The laser scanner is the highest unit on a tunnel drone, and meets the roof first. It needs a cover plate on four posts.

Requirements:
- The posts are 5 mm across, on an 80 mm square about the scanner's axis, 76 mm high, with M3 threads in their tops.
- The scanner is 85 mm across and 73.5 mm high. Its window, from 22 to 50 mm above its base, looks out all round. Its finned cap sheds heat upward.
- At full thrust the craft can press against a flat roof with about 60 N.
- Dust and dripping water.
- The mass sits at the craft's highest point, so it should be small.
- Ten a year.

A flat roof should press on the posts and not on the scanner. The guard lies on the posts' tops, 2.5 mm above the cap, and its screw heads are the highest points. They meet a flat roof first, and if only two of them touch, each of those posts takes 60 / 2 = 30 N.

Under a flat roof the plate then only has to tie the posts together. For that 2 mm phenolic laminate would be enough, and it is light, but it is too weak to fend off corners, as the sum below shows. So the plate is of 4 mm laminate. It is routed as a 94 mm square with 7 mm corners.

An 80 mm opening lets the cap's heat rise. It leaves 7 mm at the middle of each side and much more round the screws. Those narrow middles are the weak places: a sharp piece of rock that lands there bends the strip between two posts. With the full 60 N there, and the strip resting freely on its posts, the moment is 60 x 80 / 4 = 1200 N mm. In 2 mm sheet the section is 7 x 2² / 6 = 4.67 mm³. That gives 257 MPa, and the laminate breaks at about 100 MPa; ends held quite stiffly would only halve the stress. At 4 mm the section is 7 x 4² / 6 = 18.7 mm³, which brings the stress down to 64 MPa. That case must be tested. The screws are M3 x 10, and reach 6 mm into the posts.

The cap lies only 2.5 + 4 = 6.5 mm below the plate's top, so a piece of rock that reaches into an open hole strikes the scanner. Two bars 8 mm wide are therefore left in the sheet, crossed over the opening between the middles of opposite sides. They cover about a quarter of it, and the heat rises through the rest. Pieces narrower than about 28 mm can still get in between them.

The bars must not bend onto the cap. With 60 N on their crossing, each carries 30 N over 87 mm. At a modulus of 7000 MPa it sinks by 30 x 87³ / (48 x 7000 x 42.7) = 1.4 mm, and the side strips that hold its ends sink by at most 0.6 mm. That takes 2.0 mm of the 2.5 mm above the cap, so the test must load the crossing too.

The plate weighs about 28 g, where 2 mm sheet without bars would weigh 10 g. Nothing hangs down in front of the scanner's window.

The model, in FreeCAD:

```python
"""Scanner guard. Its origin is on the scanner's axis, at the posts' tops: z = 0 is the plate's underside, 76 above the scanner's base."""

import FreeCAD as App
import Part
from FreeCAD import Vector

CLEAR_M3 = 3.4
SCANNER_GUARD_T = 4
BAR_W, WINDOW_R = 8, 5  # the bars keep rock off the scanner's cap
DECK_SIDE = 94
DECK_POSTS = 80
CORNERS = [(1, 1), (-1, 1), (-1, -1), (1, -1)]  # front right, front left, rear left, rear right


def four(width, length, y=0):
    """The corners of a rectangle that is centred on the line x = 0."""
    return [(sx * width / 2, y + sy * length / 2) for sx, sy in CORNERS]


def block(width, length):
    """A block of the guard's thickness, centred on the z axis."""
    return Part.makeBox(width, length, SCANNER_GUARD_T, Vector(-width / 2, -length / 2, 0))


def round_corners(solid, radius):
    """Fillet the upright edges of a solid."""
    edges = [e for e in solid.Edges if e.BoundBox.ZLength > SCANNER_GUARD_T / 2]
    return solid.makeFillet(radius, edges)


guard = round_corners(block(DECK_SIDE, DECK_SIDE), 7)

windows = Part.makeCylinder(DECK_POSTS / 2, SCANNER_GUARD_T)
windows = windows.cut(block(DECK_SIDE, BAR_W)).cut(block(BAR_W, DECK_SIDE))
for window in windows.Solids:
    guard = guard.cut(round_corners(window, WINDOW_R))

for x, y in four(DECK_POSTS, DECK_POSTS):
    guard = guard.cut(Part.makeCylinder(CLEAR_M3 / 2, SCANNER_GUARD_T + 2, Vector(x, y, -1)))

result = guard
Part.show(result)
```
